This is the door-side wall of a free-standing control cabinet, in a workshop full of wood dust.

Measure back from the cabinet's front and up from the floor.

- The wall spans 0 to 930 mm back, and from the floor plate's top at 96 mm up to the roof's seam at 1,700 mm. It joins front wall, rear wall, floor and roof for good.
- The door covers 70 to 860 mm back and 180 to 1,640 mm up. Its edge presses a 15 mm wide foam strip, centred under that edge, against this wall.
- The hinges sit 882 mm back, at heights of 380 and 1,360 mm. The door weighs about 19 kg.
- The door's lock sits 115 mm back, at a height of 950 mm. When locked, its tongue points forward to 79 mm back and holds the door by catching behind this wall.
- The switchgear is fitted ready-wired on a panel 720 × 1,280 mm, which must pass through the doorway.

150 walls a year are needed.

The doorway has to be larger than the panel and smaller than the seal. I cut it 750 × 1,420 mm, centred behind the door. The 720 mm panel passes with 15 mm on each side, and about 11.5 mm of flat wall remains between the opening and the foam, all round.

That leaves uncut strips of 90 mm at front and rear, 80 mm above and 104 mm below. The rear strip carries the hinges, 42 mm from the opening. The lock's tongue catches behind the front strip, 11 mm past its edge, so the opening can't be widened forward without a longer tongue. The opening's corners have a 10 mm radius, so that they don't start a tear.

The wall is one sheet of 1.9 mm DC01, laser-cut and bent. A 20 mm flange along the front and rear edges turns inward. It stiffens the two strips and gives the neighbouring walls a face to be welded to. Powder coating follows once the shell is welded.

The model, in OpenSCAD:

```openscad
// Door frame. Its outer face lies at x = 0 and looks toward +x.
//
// y = 0 is the middle of the cabinet's depth, 465 mm back from its front, and +y points to the front. z is the height above the floor.

$fn = 96;

SKIN = 1.9;  // 14 gauge sheet
PLATE_6 = 6.35;
BEND_R = 2;
CAB_DEPTH = 930;
CAB_Z = [90, 1780];
ROOF_SEAM = 1700;
CAB_FLANGE = 20;
CAB_FLOOR = PLATE_6;
DOOR_Y = [70, 860];
DOOR_Z = [180, 1640];
DOOR_LAP = 20;
DOOR_R = 10;
eps = 0.1;

// Rectangle with round corners, its low corner at the origin.
module rounded(size, r) {
    translate([r, r])
        offset(r = r)
            square([size[0] - 2 * r, size[1] - 2 * r]);
}

// A side wall at x = 0, with its flanges toward -x.
module cabinet_side() {
    half = CAB_DEPTH / 2;
    bottom = CAB_Z[0] + CAB_FLOOR;
    translate([0, 0, bottom])
        linear_extrude(height = ROOF_SEAM - bottom)
            difference() {
                translate([-2 * CAB_FLANGE, -half])
                    rounded([2 * CAB_FLANGE, CAB_DEPTH], BEND_R + SKIN);
                translate([-2 * CAB_FLANGE, -half + SKIN])
                    rounded([2 * CAB_FLANGE - SKIN, CAB_DEPTH - 2 * SKIN], BEND_R);
                // Square ends of the flanges
                translate([-3 * CAB_FLANGE, -half - 1])
                    square([2 * CAB_FLANGE, CAB_DEPTH + 2]);
            }
}

module door_opening() {
    width = DOOR_Y[1] - DOOR_Y[0] - 2 * DOOR_LAP;
    height = DOOR_Z[1] - DOOR_Z[0] - 2 * DOOR_LAP;
    middle = [CAB_DEPTH / 2 - (DOOR_Y[0] + DOOR_Y[1]) / 2, (DOOR_Z[0] + DOOR_Z[1]) / 2];
    translate([-SKIN - eps, 0, 0])
        rotate([90, 0, 90])
            linear_extrude(height = SKIN + 2 * eps)
                translate([middle[0] - width / 2, middle[1] - height / 2])
                    rounded([width, height], DOOR_R);
}

difference() {
    cabinet_side();
    door_opening();
}
```
